- Job: the last bending link of a 7 kg robot arm. It houses the flange motor and carries the nose.
- Datum: bend axis along x, flange toward −y.
- Swings ±120° in a fork 77 mm wide inside, relieved to 83 mm above and below, where the nose swings through.
- Drive side: reducer output Ø45, face at x = −35, eight M4 threads on Ø25, Ø3 pin at 17 mm radius.
- Other side: 35×47×7 bearing with a 40×47×4 shaft seal outside it. A hollow sleeve brings the motor's lead in here.
- Nose: Ø80, Ø62 spigot, face at y = −49, four M3 on Ø74.
- Motor: 40 mm square, from y = −47 to 35, plugs toward +x.
- Rear cap: face at y = 29, four M3 at x ±29, z ±21. Cable finger: two M3 there at x = 28, z ±12.
- A mastering gauge needs a flat with four M3, 14 × 8 mm apart.
- Fixing points: two M4 on top of the barrel, at x = 3 and 18, y = 0.
- Peak torque 40 Nm. Hosed down. 1,200 a year.

The body is a hollow barrel with seats on four sides, so I cast it in A356 with a sand core and mill the seats. Milling the cavity from solid would mean reaching round corners.

- **Width:** the side faces stand at x = ±37, which leaves 1.5 mm to each cheek.
- **Barrel:** 45 mm radius in the middle, falling toward the ends. The Ø68 core leaves about 9 to 11 mm of wall.
- **Drive wall:** 13.5 mm thick between reducer and cavity. Countersunk M4×25 screws then reach 11.5 mm into the output, and their heads stay clear of the motor. An O-ring groove surrounds them.
- **Bearing side:** one Ø47 bore holds bearing and seal, so they share an axis.
- **Neck:** Ø80 like the nose, blended into the barrel by 8 mm.
- **Rear:** a Ø42 mouth lets the motor's tail stand out into the cap.
- **Top:** a raised pad, milled flat at z = 41, takes the gauge.

CAD program (build123d, mm):

```python
"""Wrist body."""

import math
from functools import cache
from typing import NamedTuple
from build123d import *

CENTRE = ((0, 0),)
STOCK = 2  # left on cast faces that are machined
DRAFT = 1.2  # castings swell by this angle toward their parting
LEAD_IN = 0.5
RING_GRIP = 0.02  # taken off an N7 bearing seat
SQUEEZE, GROOVE = 0.2, 2  # of an O-ring's cord, and the width of a face groove
THIN_PLATE = 1.52
PITCH = {3: 0.5, 4: 0.7, 5: 0.8, 6: 1, 8: 1.25, 10: 1.5, 12: 1.5, 16: 1.5}
CLEAR = {3: 3.4, 4: 4.5, 5: 5.5, 6: 6.6, 8: 9, 10: 11}
DRILL_POINT = 140


class Reducer(NamedTuple):
    """Housed strain-wave unit: output face on z = 0, input toward +z."""
    size: int  # pitch diameter of the gear, in tenths of an inch
    output: int
    proud: float
    race: int  # pitch diameter of the crossed rollers
    body: int
    flange: int
    flange_z: tuple
    length: float
    pilot: tuple  # diameter, height
    case_ring: tuple  # count, circle, screw
    output_ring: tuple
    thread: int
    shaft: int
    bore: int
    shaft_end: float
    recess: tuple  # diameter and depth, in the output face
    ratio: int
    dowel: tuple = ()  # in the output face: diameter, length, radius, and the length of its head
    input_ring: tuple = ()  # in the end of a hollow shaft
    spigot: int = 0  # the case is turned down to this at both ends, beyond its gear


REDUCER_5 = Reducer(20, 45, 4, 50, 70, 70, (9, 26), 28, (24, 1.5), (12, 64, 3), (8, 25, 4), 13, 8, 0, 42, (10, 2), 80, (3, 8, 17, 3), spigot=56)
WRIST_BEARING = (35, 47, 7)
WRIST_SEAL = (40, 47, 4)
END_FLOAT = 0.5  # a support bearing slides on its sleeve, because the reducer locates the joint
WRIST_X, WRIST_R, WRIST_END_R, WRIST_REAR, WRIST_FRONT, NECK_BLEND = 37, 45, 40, 29, -49, 8
WRIST_CAP_SPOTS = tuple((x, z) for x in (-29, 29) for z in (-21, 21))
BEND_FACE, WRIST_ROOM, WRIST_MOUTH = -35, (-21.5, 23.5, 22.5), 42  # room for motor 6: x from, x to, half height
WRIST_BEARING_X = WRIST_X - WRIST_SEAL[2] - END_FLOAT - WRIST_BEARING[2]
NOSE_D = 80
NOSE_END = -72
NOSE_BOLTS = 74
NOSE_SPIGOT = 62
MOTOR_6_Y = -47
GAUGE_AT, GAUGE_HOLES, GAUGE_PAD, GAUGE_Z = (7, -40), (14, 8), 22, 41  # pad for the mastering gauge
FINGER_AT = (9, -3)
FINGER_W = 6
FINGER_BOLTS = (28, 24)
WAYS = {"X": Vector(1, 0, 0), "Y": Vector(0, 1, 0), "Z": Vector(0, 0, 1)}
CUT, KEEP = Mode.SUBTRACT, Mode.INTERSECT
SLOPE = math.tan(math.radians(DRAFT))


def sign(side):
    return -1 if side[0] == "-" else 1


def way(side):
    return WAYS[side[-1]] * sign(side)


def point(side, at, spot=(0, 0)):
    """A spot is (y, z) across X, (x, z) across Y and (x, y) across Z."""
    u, v = spot
    return Vector({"X": (at, u, v), "Y": (u, at, v), "Z": (u, v, at)}[side[-1]])


def level(axis, at):
    return {"X": Plane.YZ.offset(at), "Y": Plane.XZ.offset(-at), "Z": Plane.XY.offset(at)}[axis[-1]]


def stand(side, at, spot=(0, 0), turn=0):
    """The place of a piece whose z looks toward that side."""
    return Plane(point(side, at, spot), WAYS["Y" if side[-1] == "X" else "X"], way(side)).location * Rot(0, 0, turn)


def polar(r, angle, about=(0, 0)):
    return about[0] + r * math.cos(math.radians(angle)), about[1] + r * math.sin(math.radians(angle))


def ring(count, circle, about=(0, 0), first=0.5):
    return tuple(polar(circle / 2, (k + first) * 360 / count, about) for k in range(count))


def grid(w, h, about=(0, 0)):
    return tuple(dict.fromkeys((about[0] + u * w / 2, about[1] + v * h / 2) for u in (-1, 1) for v in (-1, 1)))


def oblong(u0, u1, v0, v1, r):
    return (u0 + r, v0 + r, r), (u1 - r, v0 + r, r), (u1 - r, v1 - r, r), (u0 + r, v1 - r, r)


def panel(w, h, r, about=(0, 0)):
    return oblong(about[0] - w / 2, about[0] + w / 2, about[1] - h / 2, about[1] + h / 2, r)


def outline(corners, inset=0):
    """The face inside straight lines that touch the round corners (u, v, radius), listed anticlockwise."""
    rounds = [(Vector(u, v), r - inset) for u, v, r in corners]
    pairs = list(zip(rounds, rounds[1:] + rounds[:1]))
    normals = [math.atan2((b - a).Y, (b - a).X) - math.acos((ra - rb) / (b - a).length) for (a, ra), (b, rb) in pairs]

    def on(corner, angle):
        return corner[0] + Vector(math.cos(angle), math.sin(angle)) * corner[1]

    edges = []
    for k, (corner, following) in enumerate(pairs):
        hand = math.copysign(1, corner[1])
        turn = hand * (hand * (normals[k] - normals[k - 1]) % math.tau)
        edges.append(Edge.make_three_point_arc(*(on(corner, normals[k - 1] + turn * f) for f in (0, 0.5, 1))))
        edges.append(Edge.make_line(on(corner, normals[k]), on(following, normals[k])))
    face = Face(Wire(edges))
    return face if face.normal_at().Z > 0 else -face


def pad(axis, start, end, shape, mode=Mode.ADD, taper=0):
    """Extrudes a sketch, or an outline given by its corners, from start to end."""
    face = outline(shape) if isinstance(shape, tuple) else shape
    along = WAYS[axis] * math.copysign(1, end - start)
    faces = [f if f.normal_at().dot(along) > 0 else -f for f in (level(axis, start) * face).faces()]
    return extrude(faces, abs(end - start), taper=taper, mode=mode)


def boss(axis, start, end, d, spots=CENTRE, mode=Mode.ADD, taper=0):
    """Round bosses, or round holes; d holds at the start."""
    length, along = abs(end - start), WAYS[axis] * (end - start)
    planes = [Plane(point(axis, start, spot), z_dir=along) for spot in spots]
    top = d / 2 - length * math.tan(math.radians(taper))
    add([Solid.make_cone(d / 2, top, length, p) if taper else Solid.make_cylinder(d / 2, length, p) for p in planes], mode=mode)


def block(x, y, z, mode=Mode.ADD):
    add(Solid.make_box(*(abs(b - a) for a, b in (x, y, z)), Plane((min(x), min(y), min(z)))), mode=mode)


def drafted(corners, half, inset=0):
    """A side view that holds at x = +-half and grows by the draft toward the parting at x = 0."""
    with BuildPart() as body:
        pad("X", 0, half, outline(corners, inset - half * SLOPE), taper=DRAFT)
        mirror(about=Plane.YZ)
    return body.part


def blend(part, body, r, mode=Mode.ADD, where=lambda middle: True):
    """Joins a body to the part that is being built, and rounds the seam."""
    before = part.part
    add(body, mode=mode)
    fillet([edge for edge in part.edges() if where(edge @ 0.5) and all(shape.shell().distance_to(edge @ 0.5) < 0.01 for shape in (before, body))], r)


class Cut(NamedTuple):
    """One machined feature, from its mouth (at) to its floor (to); the tool comes from that side."""
    kind: str  # face, rim, pocket, flank, undercut, slot, seat, groove, fit, drill, ream, counterbore, countersink, tap, tap through
    name: str
    side: str
    at: float
    to: float
    d: float = 0
    spots: tuple = CENTRE
    shape: object = None  # of a face, rim, pocket, flank or undercut; an undercut's cutter has the diameter d, and goes in at the spot
    turn: float = 0  # about z
    width: float = GROOVE  # of a groove, whose mean diameter is d


class Bolts(NamedTuple):
    """A set of like screws, put in from that side; their heads bear at head, and the thread begins at joint."""
    link: str
    side: str
    head: float
    joint: float
    size: int
    length: int
    spots: tuple
    standard: str = "ISO4762"

    @property
    def kind(self):
        return f"{self.standard} M{self.size}x{self.length}"

    def tapped(self, name, through=None):
        if through is not None:
            return Cut("tap through", name, self.side, self.joint, through, self.size, self.spots)
        return Cut("tap", name, self.side, self.joint, self.head - sign(self.side) * (self.length + 1.6 * PITCH[self.size]), self.size, self.spots)

    def holes(self, name, side, at, to):
        return Cut("drill", name, side, at, to, CLEAR[self.size], self.spots)


class Gland(NamedTuple):
    """An O-ring, squeezed in the face that looks toward that side."""
    link: str
    side: str
    face: float
    spot: tuple
    bore: float
    cord: float

    @property
    def floor(self):
        return self.face - sign(self.side) * gland_depth(self.cord)

    def recess(self):
        """Round a spigot."""
        return Cut("seat", "O-ring recess", self.side, self.face, self.floor, gland_d(self.bore, self.cord), (self.spot,))

    def groove(self):
        return Cut("groove", "O-ring groove", self.side, self.face, self.floor, self.bore + self.cord, (self.spot,))


def gland_depth(cord):
    return round((1 - SQUEEZE) * cord, 2)


def gland_d(bore, cord):
    """The ring fills three quarters of such a recess."""
    return round(bore + 2.6 * cord, 1)


def tap_drill(size):
    return round(size - PITCH[size] + 0.01, 1)


def drill_tip(d):
    return d / 2 / math.tan(math.radians(DRILL_POINT / 2))


def drilled_depth(cut):
    """How deep the drill's full diameter goes."""
    return abs(cut.at - cut.to) + (2 * PITCH[cut.d] if cut.kind == "tap" else {"tap through": 0.5, "ream": 1}.get(cut.kind, 0))


def cut_section(cut):
    r, depth = cut.d / 2, abs(cut.at - cut.to)
    if cut.kind == "fit":
        return [(0, 0), (r + LEAD_IN, 0), (r, -LEAD_IN), (r, -depth), (0, -depth)]
    if cut.kind == "groove":
        return [(r - cut.width / 2, 0), (r + cut.width / 2, 0), (r + cut.width / 2, -depth), (r - cut.width / 2, -depth)]
    if cut.kind == "countersink":
        return [(0, 0), (r, 0), (0, -r)]
    if cut.kind == "drill":
        return [(0, 0), (r, 0), (r, -depth), (0, -depth - drill_tip(cut.d))]
    if cut.kind in ("tap", "ream"):
        core, deep = tap_drill(cut.d) if cut.kind == "tap" else cut.d - 0.2, drilled_depth(cut)
        return [(0, 0), (r, 0), (r, -depth), (core / 2, -depth), (core / 2, -deep), (0, -deep - drill_tip(core))]
    return [(0, 0), (r, 0), (r, -depth), (0, -depth)]


def cut_face(cut):
    if cut.kind == "slot":
        return outline(tuple((*spot, cut.d / 2) for spot in cut.spots))
    return outline(cut.shape) if isinstance(cut.shape, tuple) else cut.shape


def cut_solids(cut):
    if cut.kind in ("face", "rim", "pocket", "flank", "undercut", "slot"):
        return [Solid.extrude(f, WAYS[cut.side[-1]] * (cut.to - cut.at)) for f in (level(cut.side, cut.at) * cut_face(cut)).faces()]
    tool = Solid.revolve(Face(Wire.make_polygon([(r, 0, z) for r, z in cut_section(cut)])), 360, Axis.Z)
    return [Rot(0, 0, cut.turn) * stand(cut.side, cut.at, spot) * tool for spot in cut.spots]


def machine(cuts):
    """Takes the features off the part that is being built, in their order."""
    for cut in cuts:
        add(cut_solids(cut), mode=CUT, clean=False)


def output_spots(unit, about=(0, 0)):
    return ring(*unit.output_ring[:2], about)


def dowel_hole(unit, side, face):
    """For the pin that clocks a link on its reducer's output. Both holes are blind, so that the pin is captive."""
    d, length, r, head = unit.dowel
    return Cut("ream", "reducer dowel", side, face, face - sign(side) * (length - head + 0.5), d, ((r, 0),))


OUTPUT_5_RING = Gland("wrist", "-X", BEND_FACE, (0, 0), 40, 1.5)
NOSE_RING = Gland("wrist", "-Y", WRIST_FRONT, (0, 0), 65, 1.5)
FINGER = Bolts("wrist", "+Y", WRIST_REAR + THIN_PLATE, WRIST_REAR, 3, 6, grid(0, FINGER_BOLTS[1], (FINGER_BOLTS[0], 0)), "ISO7380")
OUTPUT_5 = Bolts("wrist", "+X", WRIST_ROOM[0], BEND_FACE, 4, 25, output_spots(REDUCER_5), "ISO10642")
NOSE = Bolts("wrist", "-Y", NOSE_END, WRIST_FRONT, 3, 30, ring(4, NOSE_BOLTS))
WRIST_CAP = Bolts("wrist", "+Y", WRIST_REAR + 3.5, WRIST_REAR, 3, 8, WRIST_CAP_SPOTS)


def casting(skin, room, cuts):
    add(skin)
    add(room, mode=CUT)
    machine(cuts)


@cache
def wrist_barrel():
    end = WRIST_X + STOCK
    with BuildPart() as barrel:
        with BuildSketch(Plane.XZ):
            with BuildLine():
                ThreePointArc((-end, -WRIST_END_R), (0, -WRIST_R), (end, -WRIST_END_R))
                Polyline((end, -WRIST_END_R), (end, 0), (-end, 0), (-end, -WRIST_END_R))
            make_face()
        revolve(axis=Axis.X)
    return barrel.part


@cache
def wrist_skin():
    with BuildPart() as neck:
        boss("Y", WRIST_FRONT - 5, -5, NOSE_D)
        block((-WRIST_X - STOCK, WRIST_X + STOCK), (-60, 0), (-60, 60), KEEP)
    with BuildPart() as skin:
        add(wrist_barrel())
        blend(skin, neck.part, NECK_BLEND, where=lambda middle: abs(middle.X) < WRIST_X)
        for reach in (GAUGE_AT[0] - GAUGE_PAD / 2, GAUGE_AT[0] + GAUGE_PAD / 2):
            pad("X", 0, reach, oblong(WRIST_FRONT - 6, GAUGE_AT[1] + 9, 25, GAUGE_Z + 1.5, 3), taper=DRAFT)
        add(drafted(oblong(WRIST_FRONT - STOCK, WRIST_REAR + STOCK, -60, 60, 5), WRIST_X + 1.5), mode=KEEP)
    return skin.part


@cache
def wrist_room():
    left, right, half = WRIST_ROOM
    with BuildPart() as room:
        boss("X", left + 1, right - 1, 68)
        fillet(room.edges().filter_by(GeomType.CIRCLE), 4)
        block((-50, 50), (WRIST_REAR - 5, 50), (-50, 50), CUT)
        pad("Y", WRIST_FRONT - 20, WRIST_REAR - 4.5, oblong(left, right, -half, half, 6))
        boss("Y", 0, WRIST_REAR + 20, WRIST_MOUTH)
        pad("Y", 0, WRIST_REAR + 20, panel(10, FINGER_W + 7, 2, (right - 5, FINGER_AT[1])))
    return room.part


def wrist_cuts():
    side = oblong(WRIST_FRONT - 4, WRIST_REAR + 4, -44, 44, 1)
    return [
        Cut("face", "nose face", "-Y", WRIST_FRONT - 4, WRIST_FRONT, shape=panel(84, 86, 1)),
        Cut("fit", "nose spigot", "-Y", WRIST_FRONT, MOTOR_6_Y + 0.5, NOSE_SPIGOT),
        NOSE_RING.groove(), NOSE.tapped("nose"),
        Cut("face", "cap seat", "+Y", WRIST_REAR + 4, WRIST_REAR, shape=panel(80, 74, 1)),
        WRIST_CAP.tapped("cap"), FINGER.tapped("cable finger"),
        Cut("face", "drive side", "-X", -WRIST_X - 3, -WRIST_X, shape=side),
        Cut("fit", "reducer 5 pilot", "-X", -WRIST_X, BEND_FACE, REDUCER_5.output),
        OUTPUT_5_RING.groove(), OUTPUT_5.holes("reducer 5 screws", "-X", BEND_FACE, OUTPUT_5.head + 1), dowel_hole(REDUCER_5, "-X", BEND_FACE),
        Cut("face", "bearing side", "+X", WRIST_X + 3, WRIST_X, shape=side),
        Cut("fit", "seat of bearing and seal", "+X", WRIST_X, WRIST_BEARING_X, WRIST_BEARING[1] - RING_GRIP),
        Cut("seat", "bearing shoulder", "+X", WRIST_BEARING_X, WRIST_ROOM[1] - 1, WRIST_BEARING[1] - 3),
        Cut("countersink", "reducer 5 screw heads", "+X", OUTPUT_5.head, OUTPUT_5.head - 4.5, 9, OUTPUT_5.spots),
        Cut("slot", "gauge pad", "+Z", GAUGE_Z + 2, GAUGE_Z, 19.1, grid(GAUGE_PAD + 8, 0, (GAUGE_AT[0], GAUGE_AT[1] - 0.2))),
        Cut("tap", "fixing points", "+Z", WRIST_R + 1, WRIST_R - 6.5, 4, ((3, 0), (18, 0))),
        Cut("tap", "mastering gauge", "+Z", GAUGE_Z, GAUGE_Z - 6, 3, grid(*GAUGE_HOLES, GAUGE_AT)),
    ]


@cache
def make_wrist_body():
    with BuildPart() as wrist:
        casting(wrist_skin(), wrist_room(), wrist_cuts())
    return wrist.part


result = make_wrist_body()
```
